A pair of upright plates holds the camera in a quadcopter's nose, one on each side. Take y from the craft's centre (nose negative) and h from the bottom plate's top face, in mm.

- The bottom plate lies from h −2.5 to 0 and the top plate from h 25 to 27.5. Each has slots, 2.7 wide, centred at y −45.5 (5.2 long) and y −61.5 (6.2 long). The top plate ends at y −70.5.
- The camera is 19 wide. In each side it has an M2 thread at its pivot, y −67.5 and h 12.5, and another 4.6 behind the pivot.
- The lens reaches 13.8 ahead of the pivot and is 14 across. Shield it from knocks.

The pilot sets the tilt by hand anywhere from level to 40° up, and it must stay there in flight and stop at both ends. There is no carbon sheet in the shop. 6,000 a year.

Flat sheet suits a part that slots between two plates, so this is routed from 2.5 mm phenolic laminate. One outline serves both sides.

Four tabs, 5 and 6 mm long, enter the slots with 0.2 mm of play and end flush with the plates' outer faces. Round reliefs beside them let the shoulders seat fully, since the bit leaves no sharp inside corner.

A 2.2 mm hole takes the pivot screw, which clamps the camera at its set tilt. The second thread gets a set screw running in a curved slot of 4.6 mm radius. Its ends stop the camera at level and at 40°.

The nose reaches y −83.5, 2.2 mm ahead of the lens when the camera is level. Above and below that point the edges slope back, but no further than the lens allows: its rim swings 15.5 mm from the pivot and stays at least 0.5 mm behind the plate's edge at every tilt. With both slopes 2 mm further in, the rim would stand up to 1.4 mm proud of them and meet a knock first. A lip ahead of the top plate covers that plate's front edge. A window behind the camera saves mass.

The model, in CadQuery:

```python
"""Camera plate. Drawn flat: its x is the craft's y, its y the height above the bottom plate."""

from math import cos, radians, sin, tan
import cadquery as cq

PLATE_T = 2.5
ARM_T = 6
BAY_H = 25
Z_CLAMP = 1.65  # height of an M3 button head
Z_ARM = Z_CLAMP + PLATE_T
Z_DECK = Z_ARM + ARM_T
Z_BAY = Z_DECK + PLATE_T
M2_CLEAR = 2.2
RELIEF_R = 0.8
TABS = [(-45.5, 5), (-61.5, 6)]
CHEEK_EDGE = [(-40.5, 0, 0.5), (-40.5, BAY_H, 0.5), (-70.6, BAY_H, 0), (-70.6, BAY_H + PLATE_T, 0.4), (-77.3, BAY_H + PLATE_T, 1.5), (-83.5, 17, 2), (-83.5, 6, 2), (-75.4, 0, 2)]  # the front keeps the lens's rim 0.5 mm behind it at every tilt
CHEEK_WINDOW = [(-45, 5, 1.5), (-45, 20, 1.5), (-56, 20, 1.5), (-59, 12.5, 1.5), (-56, 5, 1.5)]
CAMERA_Y = -67.5
CAMERA_Z = Z_BAY + BAY_H / 2
CAMERA_MOST = 40
GUIDE_R = 4.6  # a set screw behind the pivot runs in a curved slot and ends the tilt


def outline(corners):
    """A closed outline through corners (x, y, radius)."""
    points = [cq.Vector(x, y) for x, y, _ in corners]
    path = cq.Workplane("XY")
    for k, (at, (_, _, r)) in enumerate(zip(points, corners)):
        back = (points[k - 1] - at).normalized()
        on = (points[(k + 1) % len(points)] - at).normalized()
        half = back.getAngle(on) / 2
        start = at + back * (r / tan(half))
        path = path.lineTo(start.x, start.y) if k else path.moveTo(start.x, start.y)
        if r:
            middle = at + (back + on).normalized() * (r / sin(half) - r)
            end = at + on * (r / tan(half))
            path = path.threePointArc((middle.x, middle.y), (end.x, end.y))
    return path.close()


def around_pivot(radius, angle):
    """The point at a radius and an angle in degrees about the camera's pivot."""
    return (CAMERA_Y + radius * cos(radians(angle)), CAMERA_Z - Z_BAY + radius * sin(radians(angle)))


inset, play = RELIEF_R * 0.55, 1

plate = outline(CHEEK_EDGE).extrude(PLATE_T)
reliefs = [(CHEEK_EDGE[2][0] + inset, BAY_H + inset)]
for middle, length in TABS:
    plate = plate.union(
        cq.Workplane("XY").center(middle, BAY_H / 2).rect(length, BAY_H + 2 * PLATE_T).extrude(PLATE_T)
    )
    reliefs += [
        (middle + side * (length / 2 + inset), y)
        for side in (-1, 1)
        for y in (-inset, BAY_H + inset)
    ]
plate = plate.cut(cq.Workplane("XY").pushPoints(reliefs).circle(RELIEF_R).extrude(PLATE_T))
plate = plate.cut(outline(CHEEK_WINDOW).extrude(PLATE_T))

first, last = -play, play - CAMERA_MOST
inner, outer = GUIDE_R - M2_CLEAR / 2, GUIDE_R + M2_CLEAR / 2
guide = (
    cq.Workplane("XY")
    .moveTo(*around_pivot(outer, first))
    .threePointArc(around_pivot(outer, (first + last) / 2), around_pivot(outer, last))
    .tangentArcPoint(around_pivot(inner, last), relative=False)
    .threePointArc(around_pivot(inner, (first + last) / 2), around_pivot(inner, first))
    .tangentArcPoint(around_pivot(outer, first), relative=False)
    .close()
    .extrude(PLATE_T)
)
pivot = cq.Workplane("XY").center(CAMERA_Y, CAMERA_Z - Z_BAY).circle(M2_CLEAR / 2).extrude(PLATE_T)

result = plate.cut(guide).cut(pivot)
```
